Where a 6 mm signal lead leaves a motor's encoder cover, it needs a housing that turns it forward and up at 45° and holds it against pull and twist. From the housing's front edge, on the cover's flat top, two M2.5 threads lie at 15 mm, 7.5 mm either side of centre, and an 8 mm lead hole at 12.2 mm. A foam gasket 1.5 mm thick seals the base. The lead carries a crimped ferrule, 7.4 mm square and 2.5 mm long, and a rubber bush 8.2 mm across and 2 mm thick. A 2.5 mm plate squeezes the bush, held by two 2.5 × 7.5 mm thread-forming screws 6.4 mm either side of the lead. Jets of water and about 110 °C are normal. Height is limited to 15 mm; 30,000 a year.

Glass-filled PA6 holds thread-forming screws and stands the heat, and moulding gives the hollow, domed shape. The base is 21 × 24 mm and the height 12.4 mm, with 2.4 mm side walls and 2° of draft.

The front is cut at 45°, starting 2.4 mm above the base, as the plate's seat. Its holes lie across the mould's opening direction, so they are drilled afterwards: 6.2 mm for the lead, a pocket 8.4 mm wide and 1.6 mm deep that leaves the bush 0.4 mm proud, and two 2.1 mm pilots, 5.5 mm deep.

Behind the 2.8 mm sloping wall, two ribs 7.7 mm apart stop the square ferrule from turning. The wall takes the pull, though only 1.2 mm of it is left under the bush's pocket.

A recess 1 mm deep squeezes the foam by a third. The foot screws sit in 5 mm counterbores on pads outside the seal.

The model, in build123d:

```python
"""Encoder outlet."""

import math
from build123d import *

M25_CLEAR = 2.9
SIGNAL = dict(at=88, l=21, w=24, h=12.4, crown=30, apex=9.5, mouth=8.4, plate_y=6.4, rib=14, foot_x=15, foot_y=7.5)
OUTLET_DRAFT, OUTLET_R, OUTLET_WALL, SILL = 2, 1.5, 2.4, 2.4
OUTLET_LIP = 0.9
FOAM_RECESS = 1
PLATE_T, SLOPE_WALL, SLOPE, SLOPE_RIB = 2.5, 2.8, 45, 4.6
FOOT_SEAT, FOOT_BORE, FOOT_PAD = 3.5, 5, 4.5
TAPPER_PILOT = 2.1
PILOT_DEPTH = 5.5
LEAD_HOLE = 6.2
BUSH_D = 8.4
BUSH_POCKET = 1.6
STOP_W = 7.4
JAW_GAP, JAW_T, JAW_L = STOP_W + 0.3, 1.2, 10.8  # two ribs keep it from turning
BASE = (Align.CENTER, Align.CENTER, Align.MIN)
TOP = (Align.CENTER, Align.CENTER, Align.MAX)


def tan(degrees):
    return math.tan(math.radians(degrees))


def polar(radius, degrees):
    return radius * math.cos(math.radians(degrees)), radius * math.sin(math.radians(degrees))


def half_section(*points):
    """Half a section, (radius, z), to revolve about Z."""
    with BuildSketch(Plane.XZ) as sketch:
        Polygon(*points, align=None)
    return sketch.sketch


def drilled(d, depth):
    """A drill's hole from z = 0 down, with its 140 degree point, as a tool to subtract."""
    with BuildPart() as hole:
        revolve(half_section((0, 0), (d / 2, 0), (d / 2, -depth), (0, -depth - d / 2 / tan(70))), Axis.Z)
    return hole.part


def mouth(size):
    """The plate's outer face, at the cable; z points out along the cable."""
    c, s = polar(1, SLOPE)
    return Plane((size["mouth"] - SILL - PLATE_T / c, 0, size["mouth"]), (c, 0, s), (-s, 0, c))


def dome(size, wall=0.0):
    """The shape that an outlet and its plate fill together, or the same less a wall."""
    with BuildPart() as body:
        with BuildSketch():
            with Locations((size["l"] / 2, 0)):
                RectangleRounded(size["l"] - 2 * wall, size["w"] - 2 * wall, OUTLET_R)
        extrude(amount=size["h"] + 1, taper=OUTLET_DRAFT)
        with Locations(Pos(size["apex"], 0, size["h"] - size["crown"]) * Rot(90, 0, 0) * Rot(0, 0, -90)):
            Sphere(size["crown"] - wall, mode=Mode.INTERSECT)
        fillet(body.faces().filter_by(GeomType.SPHERE).edges(), 0.8)
    return body.part


def feet(size):
    return [(size["foot_x"], side * size["foot_y"]) for side in (-1, 1)]


def plate_screws(size):
    return [(0, side * size["plate_y"]) for side in (-1, 1)]


def foot_bosses(size, grow):
    """The pads on which the foot's screws clamp; they run out into the rim."""
    width = FOOT_PAD + 2 * grow
    with BuildSketch() as bosses:
        with Locations(*[(x, y + math.copysign(4, y)) for x, y in feet(size)]):
            SlotOverall(width + 8, width, rotation=90)
    return bosses.sketch


def seal_line(size, inset):
    """What lies `inset` inside the rim and the pads: the screws stay outside the seal."""
    edge = 2 * (OUTLET_LIP + inset)
    with BuildSketch() as line:
        with Locations((size["l"] / 2, 0)):
            Rectangle(size["l"] - edge, size["w"] - edge)
        add(foot_bosses(size, inset), mode=Mode.SUBTRACT)
        fillet(line.vertices().filter_by(lambda v: abs(abs(v.Y) - size["foot_y"]) > 0.01), 0.6)
    return line.sketch


def outlet_room(size):
    """The hollow under an outlet, between the bosses of its screws and the jaws for the stop collar, and the recess for its gasket."""
    with BuildPart() as room:
        add(dome(size, OUTLET_WALL))
        split(bisect_by=mouth(size).offset(-PLATE_T - SLOPE_WALL), keep=Keep.BOTTOM)
        extrude(seal_line(size, OUTLET_WALL - OUTLET_LIP), size["h"], taper=0.6, mode=Mode.INTERSECT)
        with BuildSketch():
            for x, y in plate_screws(size):
                with Locations((size["rib"] / 2, y)):
                    RectangleRounded(size["rib"], SLOPE_RIB, 1)
            with Locations(*[(JAW_L / 2, side * (JAW_GAP + JAW_T) / 2) for side in (-1, 1)]):
                RectangleRounded(JAW_L, JAW_T, 0.4)
        extrude(amount=size["h"], taper=-0.6, mode=Mode.SUBTRACT)
        extrude(seal_line(size, 0), FOAM_RECESS)
    return room.part


def outlet_moulding(size):
    with BuildPart() as body:
        add(dome(size))
        split(bisect_by=mouth(size).offset(-PLATE_T), keep=Keep.BOTTOM)
        add(outlet_room(size), mode=Mode.SUBTRACT)
        with Locations(*feet(size)):
            Cone(M25_CLEAR / 2, M25_CLEAR / 2 + 0.05, FOOT_SEAT, align=BASE, mode=Mode.SUBTRACT)
        with Locations(*[(x, y, FOOT_SEAT) for x, y in feet(size)]):
            Cone(FOOT_BORE / 2, FOOT_BORE / 2 + 0.1, size["h"] - FOOT_SEAT, align=BASE, mode=Mode.SUBTRACT)
    return body.part


size = SIGNAL

with BuildPart() as body:
    add(outlet_moulding(size))
    with Locations(mouth(size).offset(-PLATE_T)):
        Cylinder(BUSH_D / 2, BUSH_POCKET, align=TOP, mode=Mode.SUBTRACT)
        add(drilled(LEAD_HOLE, SLOPE_WALL + 0.2), mode=Mode.SUBTRACT)
        with Locations(*plate_screws(size)):
            add(drilled(TAPPER_PILOT, PILOT_DEPTH), mode=Mode.SUBTRACT)

result = body.part
```
